- Two links hinged in a row stop a helicopter's lower swashplate ring from turning, yet let it slide and tilt. This is the link next to the fixed lug.
- Datum: the fixed hinge pin. The ring's ball sits 16 mm outward and 49 mm above it, and moves up and down by up to 14 mm.
- The other link is 49 mm long from its hinge to the ball.
- Fixed lug: 7.94 mm wide and 7.94 mm high, with a square end 4.5 mm beyond the pin.
- The other link's eye: 7.94 mm wide, 4.5 mm radius.
- Both pins are 4 mm, 16 mm long, and fast in the lug and in the eye. This part turns on them.
- Side load at the ball, along the pins: 5 N in flight, 50 N in handling.
- Yearly need: 40.

First the length. The fixed pin and the ball are between 38 and 65 mm apart. With 32 mm between its pins, this arm and the 49 mm link can reach from 17 to 81 mm, so the pair never locks straight or folds flat.

Both ends are forks, because lug and eye are each one plate wide. The gaps are 8.24 mm, for 0.15 mm of play on each side. They reach 10 mm past the pins, while the lug's corner swings at 6 mm. A 12 mm web joins the forks.

The arm is 16 mm wide, as long as the pins. Its cheeks bear on a pin about 12 mm apart, so 50 N × 65 mm presses each with 270 N, or 17 MPa. The holes are reamed to 4.03 mm to turn freely.

It is milled from 7.94 mm 7075-T6 plate, whose strength suits the 2 mm left round each hole.

The model, in OpenSCAD:

```openscad
// Scissor arm, lying flat. x runs from the fixed pin to the other pin, y along the pins, and z from the underside, half a plate below their axes.

$fn = 96;
eps = 0.01;

PLATE = 7.94;
SCISSOR_ARM = 32;
EYE = 4.5;
PIN_D = 4;

SCISSOR_HALF = 8;
SCISSOR_GAP = PLATE + 0.3;
SCISSOR_SLOT = 10;

module rounded_rectangle(width, height, r) {
    offset(r = r)
        square([width - 2 * r, height - 2 * r], center = true);
}

module reamed(at, d, depth) {
    translate(at)
        rotate([90, 0, 0])
            translate([0, 0, -eps])
                cylinder(d = d, h = depth + 2 * eps);
}

difference() {
    linear_extrude(height = PLATE)
        difference() {
            translate([SCISSOR_ARM / 2, 0])
                rounded_rectangle(SCISSOR_ARM + 2 * EYE, 2 * SCISSOR_HALF, 1);
            for (x = [0, SCISSOR_ARM])
                translate([x, 0])
                    rounded_rectangle(2 * SCISSOR_SLOT, SCISSOR_GAP, 1.7);
        }
    for (x = [0, SCISSOR_ARM])
        reamed([x, SCISSOR_HALF, PLATE / 2], PIN_D + 0.03, 2 * SCISSOR_HALF);
}
```
